- Bracket that carries a drone's elevator or rudder on its hinge rod; 300 a year.
- Datum: hinge axis. The rod is 5.9 mm.
- It is carried by a 15 mm square aluminium tube whose rear face lies 32 mm ahead of the axis. It must go on from behind, after the tube is in place.
- Skins close the space above and below: 12.4 mm from the middle at 27 mm ahead, 14.0 mm at 47 mm ahead.
- The surface swings 25° each way. The block inside it has a slot that ends 9 mm behind the axis. The slot is 5.8 mm wide at one hinge, which locates the surface, and 8 mm at the others, which float 1.5 mm each way.
- Load: up to 980 N fore and aft, when the servo stalls with the surface hard over: its 24 N m then act through a 36 mm arm that stands at 43° to the pushrod.

Everything here lies in one plane, so a flat plate will do: 5 mm 6061, cut on the laser, with the rod's hole finished in a jig. The thickness follows from the slots. It leaves 0.4 mm each side in the locating block and 1.5 mm in the others.

The front is a fork that slides over the square tube from behind. Its slot is 15.3 mm high for the bond, and the jaws run the tube's full depth. They reach 11.1 mm from the middle, 1.3 mm inside the skins at the tightest point.

From there the plate narrows to a 10 mm neck and ends in an eye of 7 mm radius, 2 mm short of the slot's end. The weakest section is through the two jaws: 2 × 3.45 × 5 = 34.5 mm², so 980 N gives 28 MPa. The rod bears with 33 MPa.

The part in build123d (millimetres):

```python
"""Tail hinge."""

from build123d import *

GLUE = 0.15
HINGE_D = 6
HINGE_T = 5
BAR_AHEAD = 32
TAIL_BAR = 15


def circles(points, d):
    with Locations(*points):
        Circle(d / 2, mode=Mode.SUBTRACT)


def plate(sketch, thick, middle=False):
    with BuildPart() as part:
        extrude(sketch, thick / 2 if middle else thick, dir=(0, 0, 1), both=middle)
    return part.part


bar = TAIL_BAR

jaw, back = bar / 2 + 3.6, -BAR_AHEAD + 5
with BuildSketch() as sketch:
    Polygon((0, 5), (-16, 5), (back, jaw), (-BAR_AHEAD - bar, jaw), (-BAR_AHEAD - bar, -jaw), (back, -jaw), (-16, -5), (0, -5), align=None)
    Circle(7)
    with Locations((GLUE - BAR_AHEAD, 0)):
        Rectangle(2 * bar, bar + 2 * GLUE, align=(Align.MAX, Align.CENTER), mode=Mode.SUBTRACT)
    circles([(0, 0)], HINGE_D)

result = plate(sketch.sketch, HINGE_T, middle=True)
```
